- Packs the gap between a hanging reducer's foot and the plate above it, so that the output shaft lines up with a cart's axle.
- Foot face 50 x 270, with two M16 bolts 220 apart on its centre line.
- The gap is 3 mm as designed, and is adjusted in steps of 0.5. Two 0.5 mm shims are already in each pack.
- The foot pushes and pulls with up to 7.5 kN as the drive reverses.
- The bolts can be drawn one foot at a time, while the other foot and a jack hold the drive.
- Indoor, dusty, some damp.
- 240 a year.

With two thin shims taking up 1 mm, this piece fills the remaining 2. One thick plate is better than four more thin ones: fewer faces to bed down and less to drop while working overhead.

It covers the whole foot, 50 x 270 mm, so the cast foot is not bent when the bolts are tightened. I give it closed 17 mm holes. Open slots would let it slide in with the bolts only loosened, but a reversing drive could then shake it out; drawing two bolts is a fair price. S235 sheet is laser-cut and tumbled, because a burr would hold the joint open. Thin zinc plating keeps off rust and hardly changes the thickness. The corners are rounded to 5 mm for the fitter's hands.

The part in build123d (millimetres):

```python
"""Reducer shim."""

from build123d import *

TREAD_D, FLANGE_D = 350, 400
AXLE_Z = FLANGE_D / 2
RAIL_Z = (FLANGE_D - TREAD_D) / 2
DECK_Z = RAIL_Z + 590
PLATE = 12  # deck, skirts, webs and gussets
UNDER_Z = DECK_Z - PLATE
STRINGER = (100, 50, 8)
CROSS_BEAM = (140, 60, 10)
BEAM_TOP_Z = UNDER_Z - STRINGER[0]
BEAM_Z = BEAM_TOP_Z - CROSS_BEAM[0]
REDUCER_H = 140
REDUCER_FOOT_W = 270
REDUCER_BOLTS = [(x, y) for x in (-170, 110) for y in (-110, 110)]
DRIVE_PLATE_T = 20
DRIVE_PLATE_Z = BEAM_Z - DRIVE_PLATE_T
SHIM_PACK, SHIM_W = DRIVE_PLATE_Z - AXLE_Z - REDUCER_H, 50  # packed from 0 to 6, in steps of a fine shim
FINE_SHIM_T, SHIM_HOLE = 0.5, 17
SHIM_T = SHIM_PACK - 2 * FINE_SHIM_T
CUT = Mode.SUBTRACT
thickness = SHIM_T

with BuildPart() as shim:
    with BuildSketch():
        RectangleRounded(SHIM_W, REDUCER_FOOT_W, 5)
        with Locations(*[(0, y) for _, y in REDUCER_BOLTS[:2]]):
            Circle(SHIM_HOLE / 2, mode=CUT)
    extrude(amount=thickness)

result = shim.part
```
